A consumable cold trap, a 3.2 mm tube, is drawn out through the rear of an instrument. This fixed mouthpiece guides it, seals round it and feeds gas to its end at 3 bar.

Distances run outward from the outer face of the cooler's lid, along the trap's axis:
- Lid: stainless sheet 1.2 mm thick with a 6 mm hole. The joint must be permanent and gas-tight.
- Four lead grommets, 8 mm across, sit on the lid 12 mm from the axis.
- O-ring 3 × 1.5 on the trap, just inside the tip of a hand nut at 48.1. The nut's nose is 8 mm, its thread M10 × 1, and its 18 mm shoulder closes on the mouthpiece's end over a 9 × 1.5 ring.
- Gas fitting at 53, pointing down: M5, 4.5 mm long, with a 1 mm copper washer and 9.24 mm corners.
- Rear panel: outside at 65.8, grommet bore 18.2.
- A fan lies 13 mm above the axis from 39.6 to 64.6.
- 120 a year.

Brass C360 turns cleanly, takes silver solder to the stainless lid and does not gall under a steel nut that is often undone.

A 5.9 mm spigot centres the boss in the lid. The grommets come within 8 mm of the axis, so the neck is 14 mm across and clears them by 1 mm. From 46 on, the body is 18 mm: it passes the panel grommet and stays 4 mm below the fan. It ends at 70, 4.2 mm outside the panel, where the nut can be reached.

The trap passes a 4.2 mm bore. Its ring lies in a 5.7 mm pocket, a radial gap of 1.25 mm, so it is squeezed by 17%. A recess 1.2 mm deep in the end face squeezes the nut's ring by 20%.

The port's flat is a 10 mm spot face 8 mm from the axis, which clears the fitting's corners; across the round body it is 8.2 mm wide. The M5 thread opens into a 9 mm chamber round the nut's nose.

The part in build123d (millimetres):

```python
"""Trap boss."""

from functools import cache
from math import radians, tan
from build123d import *

UP = (0, 0, 1)
RIGHT = (1, 0, 0)


def seats(normal, *points):
    """Places for screws: on the face under the head, with z toward the head."""
    return [Plane(origin=p, z_dir=normal).location for p in points]


def behind(places, depth):
    """The same places, so much further in and turned round: for nuts."""
    return [at * Pos(0, 0, -depth) * Rot(180, 0, 0) for at in places]


SHEET = 1.2
PORT_SEAT = 10
TRAP_THREAD = 10
TRAP_HOLE = 6
TRAP_PASS = 4.2
TRAP_GLAND = (5.7, 2)
BOSS_L = 70
BOSS_NECK = (14, 44)
BOSS_D = 18
BOSS_FLOOR = 48
BOSS_PORT_Z = 53
BOSS_THREAD = 9
BOSS_SEAT = (12.5, 1.2)
BOSS_PORT = seats(RIGHT, (BOSS_D / 2 - 1, 0, BOSS_PORT_Z))
CUT = Mode.SUBTRACT
LOW = (Align.CENTER, Align.CENTER, Align.MIN)
HIGH = (Align.CENTER, Align.CENTER, Align.MAX)


def turned(*profile, mode=Mode.ADD):
    """A body about z through (diameter, z) corners."""
    with BuildSketch(Plane.XZ) as section:
        Polygon(*[(d / 2, z) for d, z in profile], align=None)
    revolve(section.sketch, axis=Axis.Z, mode=mode)


def drill(places, d, depth=8, point=False):
    """Holes from the places inward; point: they end in the drill's cone."""
    with Locations(*places):
        Cylinder(d / 2, depth, align=HIGH, mode=CUT)
    if point:
        with Locations(*behind(places, depth)):
            Cone(d / 2, 0, d / 2 / tan(radians(70)), align=LOW, mode=CUT)


def lead_in(places, d, size=0.5, depth=None):
    with Locations(*places):
        Cone(d / 2, d / 2 + size, depth or size, align=HIGH, mode=CUT)


@cache
def make_trap_boss():
    """Drawn with z outward from the lid's outer face, and x down. Soldered to the lid. The ring in its floor shuts the gas off from the cooler's box; the gas line goes into its side, and stays there while the trap is changed."""
    (neck, step), (seat, deep), spigot, core = BOSS_NECK, BOSS_SEAT, TRAP_HOLE - 0.1, TRAP_THREAD - 1
    gland, floor = TRAP_GLAND[0], BOSS_FLOOR - TRAP_GLAND[1]
    with BuildPart() as boss:
        turned((TRAP_PASS, -SHEET), (spigot, -SHEET), (spigot, 0), (neck, 0), (neck, step), (BOSS_D, step + 2), (BOSS_D, BOSS_L - 1), (BOSS_D - 2, BOSS_L), (seat, BOSS_L), (seat, BOSS_L - deep),
               (TRAP_THREAD, BOSS_L - deep), (TRAP_THREAD, BOSS_L - BOSS_THREAD), (core, BOSS_L - BOSS_THREAD), (core, BOSS_FLOOR), (gland, BOSS_FLOOR), (gland, floor), (TRAP_PASS, floor))
        lead_in(seats(UP, (0, 0, BOSS_FLOOR)), gland, 0.3)
        drill(behind(BOSS_PORT, 0), PORT_SEAT, 2)
        drill(BOSS_PORT, 5, BOSS_D / 2 - 1)
    return boss.part


result = make_trap_boss()
```
